- A running surface for the shaft seal of a robot's wrist joint. It also passes clamping force to the joint's bearing.
- Stations run along the joint's axis, from the point where it crosses the axis before it.
- Inside: an aluminium spindle, Ø50.
- One end meets the bearing's inner ring at 65, the other the spindle's shoulder at 91.
- Seal: 60 × 80 × 8, with a PTFE lip and a dust lip, between 82 and 90.
- The housing round it has a Ø72 bore from 65 to 82.
- Screws clamp the stack with about 32 kN.
- Speed: 75 rpm, reversing all day.
- Abrasive paint dust and solvent on one side, grease on the other.
- 40 a year; replaceable when worn.

A seal lip with paint dust under it would soon groove an aluminium spindle. A separate hard sleeve takes the wear, and can be changed without scrapping the spindle.

It is turned from stainless 420, which hardens and resists solvent and washing. After hardening, the Ø50 bore is ground to fit the spindle, and the Ø60 outside is plunge-ground, without feed along the axis, so that no spiral marks pump grease past the lip. At 75 rpm the surface runs at only 0.24 m/s.

The length is 26 mm, from bearing to shoulder, so the sleeve is clamped in the stack and needs no key or press fit. The 32 kN on the 691 mm² of end face at the shoulder, between its chamfers, is 46 MPa. The 5 mm wall clears the housing by 6. All edges have 0.5 mm chamfers, but for the outer one at the bearing end, over which the seal is pushed on. There that is too little: it would narrow the sleeve only to Ø59, and the free lips of a 60 mm seal are usually tighter than that, so the edge could cut or fold them. That end has a lead-in instead, from Ø60 down to Ø56 over 5.5 mm, at 20° to the axis, with its corners rounded to 0.5 mm and polished. It ends at 70.5, well short of the seal, and leaves 359 mm² of end face there, which the 32 kN loads to 89 MPa: still little for hardened steel.

The part in CadQuery (millimetres):

```python
"""Yaw sleeve."""

import math
import cadquery as cq

YAW_BEARING = (50, 80, 13)
YAW_SEAL = (60, 80, 8)
YAW_FACE = 52
ELBOW_NOSE = 82
YAW_SEAT = YAW_FACE + YAW_BEARING[2]
CARTRIDGE_END = ELBOW_NOSE + 8
YAW_SLEEVE_SPAN = (YAW_SEAT, CARTRIDGE_END + 1)
EDGE = 0.5
LEAD_IN_D, LEAD_IN_ANGLE, LEAD_IN_ROUND = 56, 20, 0.5  # at the bearing end, over which the seal is pushed on; its corners are rounded and polished

start, end = YAW_SLEEVE_SPAN
outside, inside = YAW_SEAL[0] / 2, YAW_BEARING[0] / 2
lead_in_length = (outside - LEAD_IN_D / 2) / math.tan(math.radians(LEAD_IN_ANGLE))

# The half section with its chamfers, as (radius, station)
outline = [
    (inside + EDGE, start),
    (LEAD_IN_D / 2, start),
    (outside, start + lead_in_length),
    (outside, end - EDGE),
    (outside - EDGE, end),
    (inside + EDGE, end),
    (inside, end - EDGE),
    (inside, start + EDGE),
]

sleeve = cq.Workplane("XZ").polyline(outline).close().revolve(360, (0, 0, 0), (0, 1, 0))

lead_in = sleeve.faces("%CONE").sort(lambda f: f.Area())[-1]
result = lead_in.edges("%CIRCLE").fillet(LEAD_IN_ROUND)
```
